When a lifting deck is down, a flag on it must stand over a flat inductive sensor outside the machine's wall. Give the sensor a firm place there, and shield it from knocks on both sides. 400 a year.

Datum: the wall's outer face, midway between two M5 threads at y ±38, z 0; x is outward and z up, in mm. The flag comes straight down, is 20 wide, reaches x 14.6, and its underside stops at z −1.5. The sensor is 32 long, 12 wide and 6 high. It lies along x from x 2, and its lead leaves at the outer end. It is held by M3 screws from above at x 18 and 26, and its top must be at z −2.5, which leaves the 1 mm gap it needs.

There is no load but a passing hand or tool. The air is dry and dusty.

The 1 mm gap must survive a bump, so a bare flat bracket is not enough. I bend a shallow channel from 2 mm S235, laser cut and zinc plated.

Its floor lies at z −8.5, right under the sensor, and reaches 37 mm out, 3 mm past the sensor's end. M3 clinch nuts go into two holes in the floor, because the screws come from above and 2 mm of sheet is thin for a thread.

The side walls are 60 mm apart over their outsides, so the flag passes freely between them. They stiffen the floor and stand 17 mm high at the wall, falling to 10 mm at the open end where the lead leaves. Next to the machine's wall each side turns outward into an ear with a 5.5 mm hole for the M5 screw.

CAD program (FreeCAD, mm):

```python
"""Sensor tray. Its z 0 is the floor's underside, which is z -10.5 from the brief's datum; x and y are the same."""

import math
import FreeCAD as App
import Part
from FreeCAD import Vector

CLEAR = {2: 2.2, 2.5: 2.9, 3: 3.4, 4: 4.5, 5: 5.5, 6: 6.6, 8: 9}
CLINCH = {3: (4.2, 6.3, 1.5), 4: (5.4, 7.9, 2), 5: (6.4, 8.7, 2), 6: (8.7, 11, 4)}  # self-clinching nuts: hole, body, height
SENSOR_HOLES = (16, 24)
TRAY_T = 2
TRAY_WIDTH = 60
TRAY_REACH = 37
TRAY_SIDES = (17, 9)
TRAY_EAR, TRAY_SCREW = 16, (38, 10.5)
DOWN_SENSOR_X = 2  # from the wall


def bend(start, end, flat_a, flat_b, t):
    """A right-angled bend whose outer corner would run from start to end; the two flats leave it along flat_a and flat_b."""
    start, end, a, b = Vector(*start), Vector(*end), Vector(*flat_a), Vector(*flat_b)
    centre = start + (a + b) * (2 * t)
    middle = (a + b) * math.sqrt(0.5)
    outer = [centre - d * (2 * t) for d in (a, middle, b)]
    inner = [centre - d * t for d in (b, middle, a)]
    profile = Part.Wire([
        Part.Arc(*outer).toShape(),
        Part.LineSegment(outer[-1], inner[0]).toShape(),
        Part.Arc(*inner).toShape(),
        Part.LineSegment(inner[-1], outer[0]).toShape(),
    ])
    return Part.Face(profile).extrude(end - start)


def make_sensor_tray():
    half, start = TRAY_WIDTH / 2, 2 * TRAY_T
    high, low = TRAY_SIDES

    width = TRAY_WIDTH - 4 * TRAY_T
    tray = Part.makeBox(TRAY_REACH - start, width, TRAY_T, Vector(start, -width / 2, 0))
    for x in SENSOR_HOLES:
        tray = tray.cut(Part.makeCylinder(CLINCH[3][0] / 2, TRAY_T, Vector(DOWN_SENSOR_X + x, 0, 0)))

    parts = []
    for side in (1, -1):
        parts.append(bend((start, side * half, 0), (TRAY_REACH, side * half, 0), (0, -side, 0), (0, 0, 1), TRAY_T))

        points = [(start, start), (TRAY_REACH, start), (TRAY_REACH, low + 1), (start + 5, high), (start, high)]
        wall = Part.makePolygon([Vector(x, side * half, z) for x, z in points + points[:1]])
        parts.append(Part.Face(wall).extrude(Vector(0, -side * TRAY_T, 0)))

        parts.append(bend((0, side * (half - TRAY_T), start + 1), (0, side * (half - TRAY_T), high), (1, 0, 0), (0, side, 0), TRAY_T))

        # ear
        root, tip = side * (half + TRAY_T), side * (half + TRAY_EAR)
        ear = Part.makeBox(TRAY_T, abs(tip - root), high - start - 1, Vector(0, min(root, tip), start + 1))
        corners = [e for e in ear.Edges
                   if abs(e.CenterOfMass.x - TRAY_T / 2) < 0.01 and abs(e.CenterOfMass.y - tip) < 0.01]
        ear = ear.makeFillet(2, corners)
        screw = Vector(0, side * TRAY_SCREW[0], TRAY_SCREW[1])
        parts.append(ear.cut(Part.makeCylinder(CLEAR[5] / 2, TRAY_T, screw, Vector(1, 0, 0))))
    return tray.multiFuse(parts).removeSplitter()


result = make_sensor_tray()
Part.show(result)
```
